Above a pool robot's suction tub lies a deck that closes it and holds filters, lids and pump duct. From the robot's centre and the pool floor: the tub's rim is 320 x 342 mm at z 218, with screws rising at x/y ±176.5/±58, ±169.5/±149 and ±175/±88. The pump, 92 mm across, must lift out through the middle; its duct sits at z 250 on screws at ±42/±42, the top cover on screws at ±146/±30. Two filters, 244 x 68 mm at the top, lean 14° outward and hang by their flanges at y ±130, z 239.5. A key at each end of a filter, 2.4 mm thick and out to x ±128, lets it in one way round only. Lids turn on 6.5 mm pins at x ±102, y ±83, z 267.5; 6 x 3 mm magnets at x/y ±144/±164, z 240, keep them shut, and tails 13 mm wide at x ±89.5 stop them when open. The upper shells stand on 8.8 mm bosses over the ±149 and ±88 screws. Handles stand at z 236 over the ±58 screws; each heel, at x ±165.5, presses with 390 N. Two foam blocks, 86 x 112 x 35 mm, hang underneath at x ±96, and two of 70 x 112 x 12 mm lie on top at x ±93. Blocked filters put 0.1 bar of suction below. Yearly need: 12,000.

The suction acts on the flat middle between the filters: 312 x 176 mm less the pump's port, at 0.1 bar, gives about 480 N downward. Four ribs, 28 mm deep, cross the underside at y ±57 and ±78 to carry it. The inner two are 111.6 mm apart at their roots, so they also grip the 112 mm foam blocks. These ribs, the blocks and the deck's side walls also shut in a pocket at each side, from x 140 to 153 and 28 mm deep. Without a vent, the two trap some 80 ml of air, which takes 0.8 N off the robot's 2.5 N in water, so a 3 mm hole through the deck at x/y 147/48 and another at -147/-48 let it out.

I mould it in ABS with 3 mm walls. The top is flat at z 250 and falls away at 14° toward both ends, so each filter's flange lies square on its seat. The port is 95 mm, which passes the pump with 1.5 mm all round.

Posts with open cradles take the lids' pins from above, so no side core is needed there. Under each handle, a boss round each screw and a rib under each heel carry the load down to the rim. Lips inside the tub's side walls locate the deck and back those walls against the suction.

The part in CadQuery (millimetres):

```python
"""Deck."""

import math
from functools import cache
import cadquery as cq

WALL = 3
DRAFT = 1
CORNER_R = 1.5
ROOT_R = 0.8
PILOT = {2.9: 2.35, 3.5: 2.8, 4.2: 3.4}  # by thread-forming screw
CLEAR = {2.9: 3.2, 3.5: 3.8, 4.2: 4.6}
BOSS = {2.9: 6.4, 3.5: 7.4, 4.2: 8.8}
HINGE_X, HINGE_Y, HINGE_Z, HINGE_D, HINGE_W = 102, 83, 267.5, 6.5, 12
TAIL_X = 89.5
TAIL_W = 13
STOP_Y, STOP_Z, STOP_T = 5.4, -12, 2.6  # the lids' stops on the deck, from the hinge
MAGNET = (6, 3)
MAGNET_SPOT = (144, 164)
MAGNET_Z = 240
HANDLE_Y = 69
HANDLE_SCREW, HANDLE_SEAT = (176.5, 58), 236
HANDLE_FOOT, HANDLE_DOWEL = (165.5, 182, 9.6), (170, 4.3)  # from x, to x, width; x and diameter
TUB_X = 160
TUB_R = 10
RIM_Z = 218
TUB_Y = (106, 134, 153, 171)  # at the floor, under the shelf, on the shelf, at the rim
RIM_LUG, RIM_SCREW, WING_SCREW = [(154, 49), (183, 49), (183, 92), (176.5, 157), (154, 157)], (169.5, 149), (175, 88)
DECK_Z, DECK_X = 250, 156.5
TOP_SCREW = (146, 30)
DECK_RIBS = (57, 78)
DECK_RIB_H = 28
DUCT_SCREW = 42
PUMP_PORT = 95
FLOAT, FLOAT_X = (70, 112, 12), 93
TRIM_FLOAT, TRIM_X = (86, 112, 35), 96  # under the deck; with them the robot weighs 2.5 N in water
SIDE_VENT = (147, 48)  # between a trim float and the side wall
FILTER_Y = 130
FILTER_Z = 239.5
FILTER_LEAN = 14
FILTER_TOP = (244, 68)
FILTER_KEY = (20, 128, 2.4, 25)  # y, reach, thickness, length
DECK_TOP = RIM_Z + WALL


def rise(length, angle=DRAFT):
    return abs(length) * math.tan(math.radians(angle))


def polar(r, angle, centre=(0, 0)):
    return centre[0] + r * math.cos(math.radians(angle)), centre[1] + r * math.sin(math.radians(angle))


def corners(*spots):
    """Each (a, b, ...) mirrored in a and in b."""
    return [(i * a, j * b, *rest) for a, b, *rest in spots for i in (1, -1) for j in (1, -1)]


def group(shapes):
    """The shapes on one stack, to be joined or cut together."""
    return cq.Workplane().newObject(shapes)


def peg(z, spot, d, length, draft=0.5):
    """A round boss or core pin, d across at z, that narrows by its draft; a negative length runs down."""
    foot, way = cq.Vector(*spot, z), cq.Vector(0, 0, math.copysign(1, length))
    if not draft:
        return cq.Solid.makeCylinder(d / 2, abs(length), foot, way)
    return cq.Solid.makeCone(d / 2, d / 2 - rise(length, draft), abs(length), foot, way)


def tube(z, spot, d, bore, length):
    """A cored boss. Its bore opens at the narrow end."""
    return peg(z, spot, d, length).cut(peg(z + length, spot, bore, -length))


def seat(z, spot, d, length):
    """A straight bore with a lead-in at z."""
    return peg(z, spot, d, length, 0).fuse(peg(z, spot, d + 0.7, math.copysign(0.6, length), 30))


def half_turn(*shapes):
    """The shapes, and their twins at the other end or side."""
    return [*shapes, *[shape.rotate(cq.Vector(0, 0, 0), cq.Vector(0, 0, 1), 180) for shape in shapes]]


def oblong(z, spot, w, h, r=0):
    x, y = spot
    wire = cq.Wire.makePolygon([cq.Vector(x + i * w / 2, y + j * h / 2, z) for i, j in ((1, 1), (-1, 1), (-1, -1), (1, -1))], close=True)
    return wire.fillet2D(r, wire.Vertices()) if r else wire


def pad(z, spot, w, h, r, length, draft=DRAFT):
    """A block or pocket, w x h at z with corners r, that narrows by its draft."""
    less = rise(length, draft)
    return cq.Solid.makeLoft([oblong(z, spot, w, h, r), oblong(z + length, spot, w - 2 * less, h - 2 * less, r and max(r - less, 0.3))], True)


def inside_corners(part, where):
    """The edges along which two faces meet in a sharp inside corner, and whose middles lie where asked."""
    solid = part.solids().val()
    beside, edges = {}, []
    for face in solid.Faces():
        for edge in face.Edges():
            middle = edge.positionAt(0.5)
            if not where(middle):
                continue
            normal, name = face.normalAt(middle), edge.hashCode()
            if name in beside:
                other = beside[name]
                # a step square to the corner's bisector stays in the material only at an inside corner
                if normal.cross(other).Length > 0.5 and solid.isInside(middle + (normal - other) * 0.01):
                    edges.append(edge)
            beside[name] = normal
    return edges


def cove(corner, start, end, length):
    """A straight fillet along y between two walls that leave the corner at these angles, with its middle at y = 0."""
    half, way = math.radians(end - start) / 2, (start + end) / 2
    a, b = (polar(CORNER_R / math.tan(half), angle, corner) for angle in (start, end))
    return (
        cq.Workplane("XZ", origin=(0, length / 2, 0))
        .moveTo(*a)
        .threePointArc(polar(CORNER_R / math.sin(half) - CORNER_R, way, corner), b)
        .lineTo(*polar(-1, way, corner))
        .close()
        .extrude(length)
        .val()
    )


def filter_plane(height=0):
    """Square to the front filter, at a height over the underside of its flange."""
    lean = math.radians(FILTER_LEAN)
    y, z = -math.sin(lean), math.cos(lean)
    return cq.Plane(origin=(0, -FILTER_Y + height * y, FILTER_Z + height * z), xDir=(1, 0, 0), normal=(0, y, z))


def rim_lugs(z):
    return [
        cq.Workplane(origin=(0, 0, z)).polyline([(i * x, j * y) for x, y in RIM_LUG]).close().extrude(WALL).edges("|Z").fillet(3).val()
        for i in (1, -1)
        for j in (1, -1)
    ]


def web(x, points, z, height, root=2.4):
    """An upright rib about the plane at x, with its root at z, drafted over its height."""
    slab = cq.Workplane("YZ", origin=(x - 2, 0, 0)).polyline(points).close().extrude(4).val()
    return slab.intersect(pad(z, (x, 0), root, 400, 0, height, 0.55))


def rim_screws():
    return corners(HANDLE_SCREW, RIM_SCREW, WING_SCREW)


@cache
def hood(inset=0):
    """The deck as a solid: flat in the middle, square to the filters at both ends."""
    body = pad(RIM_Z, (0, 0), 2 * (DECK_X - inset), 2 * (TUB_Y[3] - inset), TUB_R - inset, DECK_Z - RIM_Z - inset)
    over = pad(0, (0, 0), 400, 200, 0, 50).moved(cq.Location(filter_plane(-inset)))
    return cq.Workplane(obj=body).cut(group(half_turn(over)))


def handle_seat(y):
    """The screw's boss and a rib under the handle's heel, on a web that bears on the hood where a rib backs it."""
    (heel, _, w), x = HANDLE_FOOT, HANDLE_SCREW[0]
    foot, high = DECK_TOP, HANDLE_SEAT - DECK_TOP
    return [peg(foot, (x, y), BOSS[4.2] + 1.6, high), pad(foot, (heel + 1, y), 2.4, w, 0, high, 0.55), pad(foot, ((DECK_X + x) / 2 - 1, y), x - DECK_X, WALL, 0, high, 0.55)]


top, underside, screws, hinges = DECK_Z, DECK_Z - WALL, corners(TOP_SCREW, (DUCT_SCREW, DUCT_SCREW)), corners((HINGE_X, HINGE_Y - 1))
key = filter_plane().toWorldCoords((0, FILTER_KEY[0], 0))

deck = hood().union(group([pad(RIM_Z, (0, 0), 2 * TUB_X, 2 * TUB_Y[3], TUB_R, WALL, 0), *rim_lugs(RIM_Z)])).cut(hood(WALL))
deck = deck.newObject(inside_corners(deck, lambda spot: spot.z > DECK_TOP + 1)).fillet(CORNER_R)

deck = deck.union(group([pad(underside, (0, j * y), 2 * DECK_X - WALL, 2.4, 0, -DECK_RIB_H, 0.55) for y in DECK_RIBS for j in (1, -1)]))  # against the pump's suction
deck = deck.union(group([pad(underside, (x, 0), 2, 2 * DECK_RIBS[0], 0, -14, 0.55) for x in (i * TRIM_X + j * (TRIM_FLOAT[0] / 2 + 0.7) for i in (1, -1) for j in (1, -1))]))  # with the ribs, they grip the trim floats
deck = deck.union(group([pad(top, (x, 0), FLOAT[0] + 4, FLOAT[1] + 4, 8, 7).cut(pad(top, (x, 0), FLOAT[0] - 0.6, FLOAT[1] - 0.6, 6, 7, -DRAFT)) for x in (-FLOAT_X, FLOAT_X)]))
deck = deck.union(group([peg(underside, spot, BOSS[3.5], -9) for spot in corners((DUCT_SCREW, DUCT_SCREW))]))
deck = deck.newObject(inside_corners(deck, lambda spot: spot.z > DECK_TOP + 1)).fillet(ROOT_R)

deck = deck.union(group(half_turn(cove((DECK_X - rise(WALL), DECK_TOP), 0, 90 + DRAFT, 2 * (TUB_Y[3] - TUB_R - 1)))))
deck = deck.union(group(half_turn(*handle_seat(HANDLE_SCREW[1]), *handle_seat(-HANDLE_SCREW[1]))))
deck = deck.newObject(inside_corners(deck, lambda spot: abs(spot.x) > DECK_X - 1 and abs(spot.y) < HANDLE_Y)).fillet(ROOT_R)

deck = deck.union(group([peg(DECK_TOP, spot, HANDLE_DOWEL[1] + 0.1, HANDLE_SEAT + 3 - DECK_TOP) for spot in corners((HANDLE_DOWEL[0], HANDLE_SCREW[1]))]))  # dowels for the handles
deck = deck.union(group([pad(RIM_Z, (i * (TUB_X - WALL - 1.6), 0), 2.6, 2 * FILTER_Y, 0, -4, 3) for i in (1, -1)]))  # lips that locate it, and back the side walls
deck = deck.union(group([peg(DECK_TOP, spot, BOSS[4.2] + 3.8, WALL).cut(peg(DECK_TOP, spot, BOSS[4.2] + 0.3, WALL, -8)) for spot in corners(RIM_SCREW, WING_SCREW)]))  # cups for the upper shells' bosses
deck = deck.union(group([peg(underside, spot, BOSS[3.5], -9) for spot in corners(TOP_SCREW)]))
deck = deck.union(group([tube(225, spot, MAGNET[0] + 4.2, MAGNET[0] - 1.5, MAGNET_Z - 225).cut(hood(WALL / 2).val()) for spot in corners(MAGNET_SPOT)]))
deck = deck.union(group([pad(top, spot, HINGE_W - 1.2, 13.4, 0, HINGE_Z + 1.6 - DECK_Z, 0.55) for spot in hinges]))
deck = deck.union(group([web(x, [(y * f, z) for f, z in ((0.71, DECK_Z), (0.94, DECK_Z), (0.94, DECK_Z + 15))], DECK_Z, 15) for x, y in hinges]))

foot, high = DECK_Z - WALL / 2, HINGE_Z + STOP_Z - DECK_Z + WALL / 2  # the lids' stops: a wall from each post to a cheek
stop_y, cheek_x = HINGE_Y + STOP_Y + STOP_T / 2 - 0.04, TAIL_X - TAIL_W / 2 - STOP_T / 2 - 0.8
deck = deck.union(group([pad(foot, spot, TAIL_W + 2 * STOP_T + 1.6, STOP_T, 0, high, 0.55) for spot in corners((TAIL_X, stop_y))]))
deck = deck.union(group([pad(foot, spot, STOP_T, 14, 0, high, 0.55) for spot in corners((cheek_x, stop_y - 7))]))

cuts = [peg(top, (0, 0), PUMP_PORT, -WALL, 0), *[pad(underside - 1, spot, 5.6, 6.6, 0, 15.5) for spot in corners((HINGE_X, HINGE_Y - 0.2))]]
cuts += [peg(top, (0, j * sum(DECK_RIBS) / 2), 3, -WALL, 0) for j in (1, -1)]  # air vents
cuts += half_turn(peg(top, SIDE_VENT, 3, -WALL, 0))  # and for the pockets beside the trim floats
cuts += [pad(222, (0, j * FILTER_Y), FILTER_TOP[0] + 2, FILTER_TOP[1] + 1.5, 5, 40, 0) for j in (1, -1)]
cuts += half_turn(pad(222, (0, key.y + 0.4), 2 * FILTER_KEY[1] + 2, FILTER_KEY[2] + 3.4, 1, 40, 0))  # notches for the filters' keys
cuts += [peg(RIM_Z, spot, CLEAR[4.2], 20, -0.6) for spot in rim_screws()]
cuts += [peg(top, spot, PILOT[3.5], -11) for spot in screws]
cuts += [seat(MAGNET_Z, spot, MAGNET[0] + 0.1, -MAGNET[1]) for spot in corners(MAGNET_SPOT)]
deck = deck.cut(group(cuts))

cradles = (  # cradles for the lids' pins
    cq.Workplane("YZ", origin=(-HINGE_X - 10, 0, 0))
    .pushPoints([(HINGE_Y, HINGE_Z + 3), (-HINGE_Y, HINGE_Z + 3)])
    .slot2D(6 + HINGE_D + 0.3, HINGE_D + 0.3, 90)
    .extrude(2 * HINGE_X + 20)
)
result = deck.cut(cradles)
```
